In a robot joint the motor driver's switches run hot, and the nearest cool metal is the motor's sleeve, behind brake and encoder. Heat must get from one to the other.

Datum: the sleeve's flat rear face, positive to the rear; radii from the joint's axis, in mm.
- Sleeve: face out to radius 53.5, with two M3 threads 14 apart, 46.5 from the axis along the part's middle line.
- Brake: radius 39, from 0 to 20.
- Encoder: radius 31 as far as 33.6, then a boss of radius 16 to 36.6.
- Board: face at 39.6. A soft insulating pad on it, about radius 16 to 33, wants a gap of 3.5.
- A 5.5 hexagon standoff stands at radius 27, 45° from the middle line.
- At most 5 K/W from pad to sleeve.
- Four a year.

The path decides the material. From the pad's middle over the brake to the screws it is about 55 mm. A strip of 30 x 2 in 1050 aluminium gives 0.055 / (229 × 60 × 10⁻⁶) = 4.0 K/W. The same strip in 6061 would give about 5.5 and miss the target.

The soft sheet is laser-cut, bent twice into a Z with 2 mm inner radii, and drilled. The tongue fits the only free layer: it lies from 34.1 to 36.1, 0.5 behind the encoder and 3.5 off the board. Its tip stops at radius 16.5, clear of the boss. The web stands 0.5 off the brake. The width of 30 is what the standoff allows, with just under 1 mm left.

The foot is 11 long, with two 3.4 holes, and sits on the sleeve with heat paste.

CAD program (OpenSCAD, mm):

```openscad
// Large heat bridge. x runs outward along its middle line. The sleeve's rear face lies at z = -93, and the rear is toward -z. Its foot is screwed to the motor's sleeve on heat paste, and its tongue presses the thermal pad on to the board.

$fn = 96;
eps = 0.01;

brake_d = 78;
back_z = -93;
board_z = -132.6;

w = 30;
t = 2;
gap = 3.5;
tip = 16.5;
play = 0.5;
foot = 11;
screw = 7;
screws = [-7, 7];
screw_clear = 3.4;  // M3

web = brake_d / 2 + play;
tongue = board_z + gap + t;

function arc(centre, r, from, to, steps = $fn / 4) =
    [for (i = [0:steps]) let (a = from + (to - from) * i / steps) centre + r * [cos(a), sin(a)]];

// The section of the bent sheet, in x and z. Both bends have an inner radius of t.
module section() {
    low = [web - t, tongue + t];
    high = [web + 2 * t, back_z - 2 * t];
    polygon(concat(
        [[tip, tongue]],
        arc(low, t, -90, 0),
        arc(high, 2 * t, 180, 90),
        [[web + foot, back_z], [web + foot, back_z - t]],
        arc(high, t, 90, 180),
        arc(low, 2 * t, 0, -90),
        [[tip, tongue - t]]
    ));
}

module bridge() {
    difference() {
        rotate([90, 0, 0])
            linear_extrude(height = w, center = true)
                section();
        for (y = screws)
            translate([web + screw, y, back_z - t - eps])
                cylinder(d = screw_clear, h = t + 2 * eps);
    }
}

bridge();
```
